Behind the elbow of a welding robot hangs a 5 kg wire feeder, shaken at up to 3 g, with its centre of mass about 120 mm behind the elbow's flat back. With distances taken back from that face, sideways from the arm's middle plane and up from the feeder's underside, the elbow has M5 threads at 26 and 62 mm sideways, 26 up, and at 62 sideways, 58 up; the feeder's M6 threads open downward at 120 and 185 back, 34 and 100 sideways. A motor fills the space up to 10 mm sideways and 124 back, and a cable branch needs a tie point near 152 back, 4 sideways, just below the feeder; 400 sets are built yearly.

The feeder's threads face down and the elbow's face back, so one plate with one bend joins them. I use 6 mm S355, laser-cut and bent to a 10 mm inner radius.

Shaken at 3 g, 5 kg at 120 mm give about 18 N m. The bend is 54 mm wide, with a modulus of 54 × 6²/6 = 324 mm³, so it sees about 55 MPa.

The floor starts 18 mm from the middle plane, 8 mm clear of the motor. Only behind the motor's end does a hooked finger reach in to the middle, and the cable branch is tied to it.

The upright is cut off at a slant, as only its outer side has a second, higher screw. Its holes are 6 mm for M5 and the floor's are 7 mm for M6, which takes up the error of the bend.

CAD program (CadQuery, mm):

```python
"""Feeder bracket.

x runs forward, with the elbow's back at x = 50; y runs sideways from the arm's middle plane; z runs up from the plate's underside, 6 below the feeder's.
FEEDER_BASE and the heights in both lists of bolts count from the elbow's pivot axis, 82 below the plate's underside.
"""

import cadquery as cq

THICKNESS = 6
RADIUS = 10  # inside the bend

ELBOW_BACK = 50
FEEDER_BRACKET_BOLTS = [(26, 114), (62, 114), (62, 146)]
FEEDER_BASE = 88
FEEDER_BOLTS = [(x, y) for x in (-135, -70) for y in (34, 100)]

SEAT = FEEDER_BASE - THICKNESS
BEND = THICKNESS + RADIUS
BEND_START = ELBOW_BACK - BEND

# Each corner is (u, v, radius).
PLATE = [(-150, 18, 6), (-126, 18, 0), (-126, 0, 3), (-92, 0, 2), (-92, 8, 2), (-116, 8, 0), (-116, 18, 0), (BEND_START, 18, 0), (BEND_START, 72, 0), (20, 72, 0), (-20, 112, 6), (-150, 112, 6)]
FLANGE = [(72, BEND, 0), (18, BEND, 0), (18, BEND + 26, 4), (52, BEND + 58, 4), (72, BEND + 58, 4)]

plate = (
    cq.Workplane("XY")
    .polyline([(x, y) for x, y, r in PLATE]).close()
    .pushPoints(FEEDER_BOLTS).circle(7 / 2)
    .extrude(THICKNESS)
)
for x, y, r in PLATE:
    if r:
        plate = plate.edges(cq.selectors.NearestToPointSelector((x, y, THICKNESS / 2))).fillet(r)

bend = (
    cq.Workplane("YZ", origin=(BEND_START, 0, 0))
    .polyline([(18, 0), (72, 0), (72, THICKNESS), (18, THICKNESS)]).close()
    .revolve(90, (0, BEND), (-1, BEND))
)

flange = (
    cq.Workplane("YZ", origin=(ELBOW_BACK - THICKNESS, 0, 0))
    .polyline([(y, z) for y, z, r in FLANGE]).close()
    .pushPoints([(y, z - SEAT) for y, z in FEEDER_BRACKET_BOLTS]).circle(6 / 2)
    .extrude(THICKNESS)
)
for y, z, r in FLANGE:
    if r:
        flange = flange.edges(cq.selectors.NearestToPointSelector((ELBOW_BACK - THICKNESS / 2, y, z))).fillet(r)

result = plate.union(bend).union(flange)
```
